Two posts hold up the front of the roof over a racing quadcopter's camera, and they take the knock when the nose hits a gate. Design the post.

It stands between two plates, each 1.5 thick, whose facing sides are 56 mm apart. Each plate has a 3.2 hole on the post's axis for an M3 x 6 screw from outside. From that axis it is 3 to the plates' side edge, 3.5 to their front edge and 3.9 to the camera's side wall; stay inside all three.

In the worst crash one post stops the whole craft: take 150 N sideways at mid-height. The roof must come off many times for repairs. The post is in plain view, outdoors. Quantity: 6,000 a year.

With its ends free to tilt, which is the worst case, the post sees 150 x 56 / 4 = 2,100 N mm at the middle. A solid 5 mm bar has a section modulus of 12.3 mm³, so the stress is 171 MPa. Aluminium 6061-T6 yields at 240 or more. A 4 mm bar would reach 334 MPa and bend. At 5 mm the post also stays within the plates' edges.

It is turned from bar, cut to 56 and tapped M3 from both ends. The middle stays solid, where the bending is greatest. The thread is 7 deep; the screw enters 4.5, so it never bottoms. The tapping hole runs on to 9.5 to leave room for the tap. Metal threads stand repeated opening of the roof.

The ends have 0.2 chamfers, which take off the burr and keep nearly the whole face on the plate. Anodising protects the surface and gives it colour.

CAD program (OpenSCAD, mm):

```openscad
// Long standoff.

$fn = 96;

CAGE_H = 56;
POST_D = 5;
POST_BREAK = 0.2;
POST_THREAD = 7;
POST_DRILL = 9.5;
length = CAGE_H;
eps = 0.01;

point = 1.25 / tan(59);

module blank() {
    r = POST_D / 2;
    rotate_extrude()
        polygon([
            [0, 0],
            [r - POST_BREAK, 0],
            [r, POST_BREAK],
            [r, length - POST_BREAK],
            [r - POST_BREAK, length],
            [0, length]
        ]);
}

module tapped_hole() {
    rotate_extrude()
        polygon([
            [0, -eps],
            [1.5, -eps],
            [1.5, POST_THREAD],
            [1.25, POST_THREAD],
            [1.25, POST_DRILL],
            [0, POST_DRILL + point]
        ]);
}

module post() {
    difference() {
        blank();
        tapped_hole();
        translate([0, 0, length])
            mirror([0, 0, 1])
                tapped_hole();
    }
}

post();
```
